Straight vibrating tracks swing on thin steel leaves. Each end of a leaf is held against a flat block, and this part presses it there, so that the leaf bends from a clean straight line.

Measure from the leaf's end.
- Leaf: 36 mm wide, 0.8 mm thick, 62 mm long. Two holes for M4 lie 7 mm from the end, 11 mm apart across the width.
- The leaf must be free beyond 14 mm, at both ends alike: its free length tunes the track.
- Screws: M4 × 12, needing 8 mm of thread in the block. At half of the places a bracket 20 mm wide is bolted on top, with longer screws.
- Motion: 0.3 mm each way at 100 Hz, 0.5 mm at the stops. The leaf's root then sees up to 0.8 N m.
- Indoors, dry.
- Eight per machine, 960 a year.

The leaf's free length depends on where the clamping edge lies, so that edge fixes the shape. A plate 14 mm high, with its holes on the middle line, is flush with the leaf's end and stops exactly at 14 mm. It also fits either way up. With one at each end, 34 mm of leaf stays free.

The plate is 36 mm long, the leaf's full width, so the edges of the leaf can't flap. Its two 4.5 mm holes are 11 mm apart, as in the leaf.

Thickness is a compromise. The plate should be stiff, because it reaches 12.5 mm beyond each screw. But an M4 × 12 screw with 8 mm in the block leaves only 3.2 mm above the leaf. So it is 3 mm.

At the stops, 0.8 N m over 7 mm pries with about 115 N, little for two M4 screws. S235 is enough. At 960 a year laser cutting needs no tool; tumbling and blackening follow.

The part in OpenSCAD (millimetres):

```openscad
// Track leaf clamp. The origin is midway between its holes, 7 mm from the leaf's end;
// x runs across the leaf, y along it, and the face at z = 0 lies on it.

$fn = 96;

eps = 0.01;

CLEARANCE_M4 = 4.5;
VIB_LEAF_WIDTH = 36;
VIB_LEAF_HOLES = 11;
VIB_CLAMP = [3, 14];  // thickness, depth
CORNER_RADIUS = 1;

module oblong(size, radius) {
    offset(r = radius)
        square([size.x - 2 * radius, size.y - 2 * radius], center = true);
}

// A round hole of diameter d through the thickness.
module bore(d, thickness) {
    translate([0, 0, -eps])
        cylinder(d = d, h = thickness + 2 * eps);
}

difference() {
    linear_extrude(height = VIB_CLAMP[0])
        oblong([VIB_LEAF_WIDTH, VIB_CLAMP[1]], CORNER_RADIUS);

    for (x = [-VIB_LEAF_HOLES / 2, VIB_LEAF_HOLES / 2])
        translate([x, 0, 0])
            bore(CLEARANCE_M4, VIB_CLAMP[0]);
}
```
